Please design the striking piece of a 3 lb combat robot's vertical spinner. It turns at 17,000 rpm, meets opponents at up to 3.25 m/s, and takes 3 kN at its tip.

All positions are from the spin axis. The piece sits on a 19.97 mm sleeve, against a shoulder with a small corner radius, and is clamped by a pulley from the other side; up to 13 mm fits between them. Four M3 screws pass through on a 32 mm circle, at 30, 90, 210 and 270 degrees, with the striking end at 180.

A fixed wall stands 49.3 mm from the axis. For safety in the pit, a 5 mm pin must pass through the piece 30.5 mm from the axis, in line with the striking end. It must balance by itself, and fit either way round so that both edges can be worn. Two a year, plus spares.

A piece that strikes steel and wears at its edges wants hard plate: 12 mm wear steel of 450 HB, laser cut, with bore and screw holes machined.

One tooth lets an opponent enter 3.25 / 283 = 11.5 mm between hits; two would halve that. It swings at 44.5 mm, 4.8 mm inside the wall. Opposite stands a fan-shaped counterweight, 7.5 mm inside the tooth's circle at its corners. A window in it brings the centre of mass onto the axis.

The outline is symmetrical and the tooth is raked at both ends, so the blade can be turned over. Turning moves the screw pattern, hence six holes and not four. Both mouths of the 20 mm bore have 0.4 mm chamfers that clear the shoulder's radius.

The lock pin passes through a window in the tooth's arm. Each leg beside it is 6.4 mm wide at the narrow end. At 3 kN the arm sees about 220 MPa there, far below this steel's yield.

The model, in FreeCAD:

```python
"""Blade. One tooth, raked at both ends so that the blade can be turned over, and a fan-shaped counterweight."""

import math
import FreeCAD as App
import Part
from FreeCAD import Vector

M3_CLEAR = 3.4
EDGE_BREAK = 0.4
BLADE_T = 12
BLADE_R, TOOTH_HALF_ANGLE = 44.5, 21.5
BLADE_FLANK = [(-37, 12), (-6, 16), (0, 22.5), (6.5, 17.8)]  # hook root, waist, ear round a screw, root of the counterweight
BLADE_FLANK_RADII = [1.5, 4, 4.7, 3]
WEIGHT_CORNER, WEIGHT_BACK = (18.5, 32), 33.5
TOOTH_WINDOW = [(-37, 5), (-18, 8)]
WEIGHT_WINDOW = [(16, 4), (25, 15), (28, 6)]  # it brings the blade's centre of mass onto the axis
BLADE_WINDOW_R = 2.5
BLADE_BORE = 20
HUB_PCD = 32
HOLE_ANGLES = range(30, 360, 60)


def polar(centre, r, angle):
    return centre[0] + r * math.cos(math.radians(angle)), centre[1] + r * math.sin(math.radians(angle))


def mirrored(points):
    """The points on the other side of the x axis, in reverse order."""
    return [(x, -y) for x, y in points[::-1]]


def corner_arcs(points, radii):
    """Arcs that round the inner corners of a polyline, each as its start, middle and end."""
    points = [Vector(x, y, 0) for x, y in points]
    arcs = []
    for before, point, after, r in zip(points, points[1:], points[2:], radii):
        u = (before - point).normalize()
        v = (after - point).normalize()
        half = u.getAngle(v) / 2
        setback = r / math.tan(half)
        middle = point + (u + v).normalize() * (r / math.sin(half) - r)
        arcs.append((point + u * setback, middle, point + v * setback))
    return arcs


def profile(arcs):
    """A face bounded by the arcs and the straight lines that join them."""
    edges = []
    for previous, arc in zip(arcs[-1:] + arcs[:-1], arcs):
        edges.append(Part.LineSegment(previous[2], arc[0]).toShape())
        edges.append(Part.Arc(*arc).toShape())
    return Part.Face(Part.Wire(edges))


BLADE_HOLES = [polar((0, 0), HUB_PCD / 2, angle) for angle in HOLE_ANGLES]


def blade_blank():
    tip = polar((0, 0), BLADE_R, 180 - TOOTH_HALF_ANGLE)
    flank = [tip, *BLADE_FLANK, WEIGHT_CORNER]
    tooth_arc = (Vector(*tip), Vector(-BLADE_R, 0, 0), Vector(tip[0], -tip[1], 0))
    weight_arc = (
        Vector(WEIGHT_CORNER[0], -WEIGHT_CORNER[1], 0),
        Vector(WEIGHT_BACK, 0, 0),
        Vector(*WEIGHT_CORNER),
    )
    blank = profile([
        tooth_arc,
        *corner_arcs(mirrored(flank)[::-1], BLADE_FLANK_RADII),
        weight_arc,
        *corner_arcs(flank[::-1], BLADE_FLANK_RADII[::-1]),
    ]).extrude(Vector(0, 0, BLADE_T))
    for half in (TOOTH_WINDOW, WEIGHT_WINDOW):
        points = half + mirrored(half)
        arcs = corner_arcs([points[-1], *points, points[0]], [BLADE_WINDOW_R] * len(points))
        blank = blank.cut(profile(arcs).extrude(Vector(0, 0, BLADE_T)))
    return blank


blade = blade_blank()
blade = blade.cut(Part.makeCylinder(BLADE_BORE / 2, BLADE_T))
for z, inward in ((0, 1), (BLADE_T, -1)):  # either mouth clears the radius at the hub's shoulder
    blade = blade.cut(Part.makeCone(
        BLADE_BORE / 2 + EDGE_BREAK, BLADE_BORE / 2, EDGE_BREAK, Vector(0, 0, z), Vector(0, 0, inward)
    ))
for x, y in BLADE_HOLES:
    blade = blade.cut(Part.makeCylinder(M3_CLEAR / 2, BLADE_T, Vector(x, y, 0)))

result = blade.removeSplitter()
Part.show(result)
```
